Leads from a motor inside a robot's tilting wrist body leave sideways through a hollow pivot that stands still. Something that tilts with the body has to carry them through, so that they never rub on the pivot.

- Datum: the floor of a round seat in the body, on the tilt axis; distances outward, in mm.
- Seat: Ø58, 4 deep, with a Ø56 opening below it.
- Pivot: starts at 4, with a bore of Ø33 up to 23, then Ø52.
- Leads: a Ø5.5 bundle, gripped at the outer end by a bought rubber grommet for a 20 mm hole, 8 long, with an Ø26 rim.
- Motion: ±132° at up to 252°/s. Load: only the pull of the leads.
- No room for screws in the seat.
- Yearly need: 300.

The load is slight and the shape is round, so the guide is turned from 6061-T6 bar in one piece: a disc with a tube on it.

The disc is Ø58.05 and presses into the Ø58 seat, which does without screws. At 3.5 mm thick it stays 0.5 mm below the pivot's end, which doesn't turn with it.

The tube is Ø26 outside. In the pivot's Ø33 bore that leaves 3.5 mm all round, so neither tube nor leads touch the fixed part. Its 20 mm bore takes the grommet, whose rim matches the tube's outside.

The whole piece is 22 mm long and ends 1 mm short of where the pivot widens. The rim therefore lies where the leads come out into the wider bore, and the wires bend beyond the grip and not on a metal edge.

The model, in CadQuery:

```python
"""J6 lead guide."""

import cadquery as cq

LEAD = 0.5  # lead-in chamfers

BODY_GUIDE_D = 58
FLANGE_D, FLANGE_HEIGHT = BODY_GUIDE_D + 0.05, 3.5
TUBE_D, BORE_D, LENGTH = 26, 20, 22

# turns with the body, and carries the J6 leads through the trunnion
flange = cq.Workplane("XY").circle(FLANGE_D / 2).extrude(FLANGE_HEIGHT).edges("%CIRCLE").chamfer(LEAD)
tube = cq.Workplane("XY").circle(TUBE_D / 2).extrude(LENGTH)

result = (
    flange.union(tube)
    .faces(">Z").workplane().hole(BORE_D)
    .faces(">Z").edges().chamfer(LEAD)
    .faces("<Z").edges(cq.selectors.RadiusNthSelector(0)).chamfer(LEAD)
)
```
